- Keeps mud from a rubber track off the gearmotor above it, and steadies the plate that carries the gearmotor.
- Datum: the sprocket's axis and the track's middle; heights from the axis.
- Track: 180 mm wide. Its lugs sweep a 144.6 mm radius and rise forward to 173 mm high, 325 mm ahead.
- Gearmotor with its swinging mount: underside 198.5 mm high at its lowest, reaching 307 mm forward.
- Carrier plate: 97.8 mm outboard, with screw holes 125 mm ahead and 84 mm behind, 179.4 mm high.
- A lug on the leg: 97.8 mm inboard, with a hole 125 mm ahead at the same height.
- The gearmotor's 10 kg overhang presses sideways with about 75 N.
- Stones and wet soil; 60 a year.

Only 25 mm of height lies between the highest lug and the lowest point of the gearmotor's mount, so the roof must be thin and flat. It is 1.9 mm DC01 sheet with its top 197.4 mm above the axis. That leaves 1 mm to the gearmotor's mount at its lowest and 22 mm to the lugs, so clods can pass.

The roof runs from 325 mm ahead, past the motor's plugs, to 100 mm behind. There a lip turns down 67 mm and catches what the sprocket throws up. It stays about 19 mm off the lugs, and that is too close: in reverse the track draws stones in at the front, where 22 mm is open, and one of 20 mm then jams at the lip. The lip must turn down 62.5 mm instead of 67. Its inner edge then lies √(98.1² + 134.9²) = 166.8 mm from the axis, 22 mm off the lugs, the same as at the front.

Both sides turn down 30 mm. They stiffen the sheet and lie flat against plate and lug, 195.6 mm apart outside, so the guard itself is the brace. Three of the four 8.7 mm holes take pressed-in M6 nuts, since no spanner reaches inside. The lip is narrower than the roof, which keeps the bends apart at the corners.

The part in FreeCAD (millimetres):

```python
"""Mud guard. Roofs the track under the gearmotor, and braces the drive plate against the rear leg. The roof clears the track's lugs by 22 at its front end and the lip by 19 at the rear, with more room between.
Origin: the track's middle, straight above the sprocket's axis, at the roof's top face, 197.4 over that axis; y runs to the rear."""

import FreeCAD as App
import Part
from FreeCAD import Vector

THICK_SHEET = 1.9
PLATE_8 = 7.94
CLINCH_HOLE = {4: 5.4, 6: 8.7}
RIGHT = Vector(1, 0, 0)
TUBE = 44.45
DECK_SEAM = 625
LEG_X, LEG_YS = 480, (DECK_SEAM, 2 * DECK_SEAM - TUBE / 2)
GAUGE = 1200
SPROCKET_Y = 1395
BEAM = 50.8
FRAME_HALF = BEAM / 2 + PLATE_8
STUB_LONG = GAUGE / 2 - FRAME_HALF - LEG_X - TUBE / 2
DRIVE_U = FRAME_HALF + STUB_LONG  # from the track's middle to the drive plate's inner face
GUARD_Z, GUARD_FRONT, GUARD_BACK, GUARD_SIDE, GUARD_LIP, GUARD_SCREW_Z = 342, -325, 100, 30, 67, 324
GUARD_LUG_REACH = 20
GUARD_SCREW_YS = (LEG_YS[1] + TUBE / 2 + GUARD_LUG_REACH - SPROCKET_Y, 84)


def block(low, high, radius, at_fold):
    """A box between two corners, its top edges rounded where at_fold holds for their centres."""
    size = high - low
    box = Part.makeBox(size.x, size.y, size.z, low)
    folds = [e for e in box.Edges if abs(e.CenterOfMass.z - high.z) < 1e-6 and at_fold(e.CenterOfMass)]
    return box.makeFillet(radius, folds)


bend = 2 * THICK_SHEET  # outside radius; inside radii are one thickness


# roof with its two sides
def at_side(c):
    return abs(c.x) > DRIVE_U / 2


roof = block(Vector(-DRIVE_U, GUARD_FRONT, -GUARD_SIDE), Vector(DRIVE_U, GUARD_BACK - bend, 0), bend, at_side)
roof = roof.cut(block(
    Vector(THICK_SHEET - DRIVE_U, GUARD_FRONT, -GUARD_SIDE),
    Vector(DRIVE_U - THICK_SHEET, GUARD_BACK - bend, -THICK_SHEET),
    THICK_SHEET, at_side))


# rear lip
def at_back(c):
    return c.y > 0.75 * GUARD_BACK


lip = block(Vector(bend - DRIVE_U, 0, -GUARD_LIP), Vector(DRIVE_U - bend, GUARD_BACK, 0), bend, at_back)
lip = lip.cut(block(
    Vector(bend - DRIVE_U, 0, -GUARD_LIP),
    Vector(DRIVE_U - bend, GUARD_BACK - THICK_SHEET, -THICK_SHEET),
    THICK_SHEET, at_back))

guard = roof.fuse(lip).removeSplitter()
for y in GUARD_SCREW_YS:
    guard = guard.cut(Part.makeCylinder(CLINCH_HOLE[6] / 2, 2 * DRIVE_U, Vector(-DRIVE_U, y, GUARD_SCREW_Z - GUARD_Z), RIGHT))

result = guard
Part.show(result)
```
